This housing encloses an outboard's sunken motor. It closes onto a nose piece; distances count aft from that joint.

- The nose's spigot has two O-rings of 2.5 mm cord, at 18 and 26 mm, in grooves 2 mm deep for a 115 mm bore. Four radial M5 threads lie at 8 mm, 30° and 150° to each side of the top. Ahead of 12 mm the spigot can be made to suit.
- Stator: 115 mm diameter, from 46 to 96 mm. Its windings stand out 6.5 mm further, up to 109.4 mm diameter.
- Rear bearing: 17 × 35 × 10 mm, from 107 mm. It passes 350 N aft in reverse.
- Behind it, two 26 × 7 mm seals on a 15 mm shaft. The propeller's hub begins at 138 mm.
- A guard band of 130.4 mm bore slips over the outside.
- Fresh water; 40 a year.

Stator, bearing and seals must share one axis, and the motor's heat must reach the water. Both ask for a turned aluminium body, here 6061-T6, anodised. The stator's bore and the bearing seat are cut from the front in one chucking.

The outside is 130 mm, which slips into the guard band and leaves 7.5 mm of wall round the stator. A 2 mm step stops the stator at 96 mm, and a 111 mm bore behind it clears the windings.

The O-rings stand at 116 mm before they enter. The bore is therefore 117 mm where the four screw holes break in, and a 3 mm ramp leads down to 115 mm. No hole's edge can cut a ring.

Reverse thrust ends on a shoulder between 35 and 31 mm diameter. Only the face of the bearing's outer ring, from about 31 to 34 mm, bears on it: 350 N on 153 mm², or 2.3 MPa, which is little for 6061-T6. Inside 31 mm a relief goes 1 mm deeper, and leaves 4 mm of wall before the seals. A level shoulder down to the 23 mm bore would also cover the bearing's seal and end 0.1 mm from the spinning inner ring, which is 22.8 mm across, so it could rub. The tail curves in and stops 1 mm before the propeller.

The part in CadQuery (millimetres):

```python
"""Pod housing."""

import math
import cadquery as cq

CLEAR = {3: 3.4, 4: 4.5, 5: 5.5, 6: 6.6, 8: 9.0}
BEARINGS = {"6003": (17, 35, 10, 22.8), "6803": (17, 26, 5, 19.9), "6805": (25, 37, 7, 28.8), "F625": (5, 16, 5, 8.5)}  # bore, outside, width, inner ring
LEAD = 0.5  # lead-in chamfer
BEARING_SEAT = 0.01
POD_BODY_D = 130
STATOR = (115, 87, 50)
POD_JOINT = 30
POD_SCREW_Y = 38
POD_LAND, POD_LAND_END, POD_RAMP = 117, 42, 3  # the bore is wider than the O-rings where the screw holes break into it, and a ramp leads them into their seat
STATOR_Y = 76
REAR_BEARING_Y = 137
BEARING_RELIEF = (31, 1)  # diameter and depth; it keeps the shoulder off the bearing's seal and inner ring
TAIL_END = 167
PROP_HUB = (50, 44)


def sin(angle):
    return math.sin(math.radians(angle))


def cos(angle):
    return math.cos(math.radians(angle))


def polar(radius, angle):
    return radius * cos(angle), radius * sin(angle)


def radial(radius, angle, z):
    return cq.Plane(origin=(*polar(radius, angle), z), xDir=(0, 0, 1), normal=(*polar(1, angle), 0))


POD_SCREW_ANGLES = (30, 150, 210, 330)


def make_pod_housing():
    """z points aft and x up; the joint with the nose lies at z = 30."""
    outer, inside, seat, seal = POD_BODY_D / 2, STATOR[0] / 2, (BEARINGS["6003"][1] - BEARING_SEAT) / 2, 13
    shoulder, wall_y, behind = STATOR_Y + STATOR[2], REAR_BEARING_Y - 1, REAR_BEARING_Y + BEARINGS["6003"][2]
    relief, depth = BEARING_RELIEF
    housing = (
        cq.Workplane("XZ")
        .moveTo(outer, POD_JOINT)
        .lineTo(outer, shoulder - 6)
        .tangentArcPoint((PROP_HUB[0] / 2 + 9, TAIL_END), relative=False)
        .lineTo(seal + LEAD, TAIL_END)
        .lineTo(seal, TAIL_END - LEAD)
        .lineTo(seal, TAIL_END - 15)
        .lineTo(seal - 1.5, TAIL_END - 15)
        .lineTo(seal - 1.5, behind + depth)
        .lineTo(relief / 2, behind + depth)
        .lineTo(relief / 2, behind)
        .lineTo(seat, behind)
        .lineTo(seat, wall_y + LEAD)
        .lineTo(seat + LEAD, wall_y)
        .lineTo(inside - 2, wall_y)
        .lineTo(inside - 2, shoulder)
        .lineTo(inside, shoulder)
        .lineTo(inside, POD_LAND_END + POD_RAMP)
        .lineTo(POD_LAND / 2, POD_LAND_END)
        .lineTo(POD_LAND / 2, POD_JOINT + 1)
        .lineTo(POD_LAND / 2 + LEAD, POD_JOINT)
        .close()
        .revolve(360, (0, 0, 0), (0, 1, 0))
    )
    for angle in POD_SCREW_ANGLES:
        housing = housing.cut(cq.Workplane(radial(outer, angle, POD_SCREW_Y)).circle(CLEAR[5] / 2).extrude(-9))
    return housing


result = make_pod_housing()
```
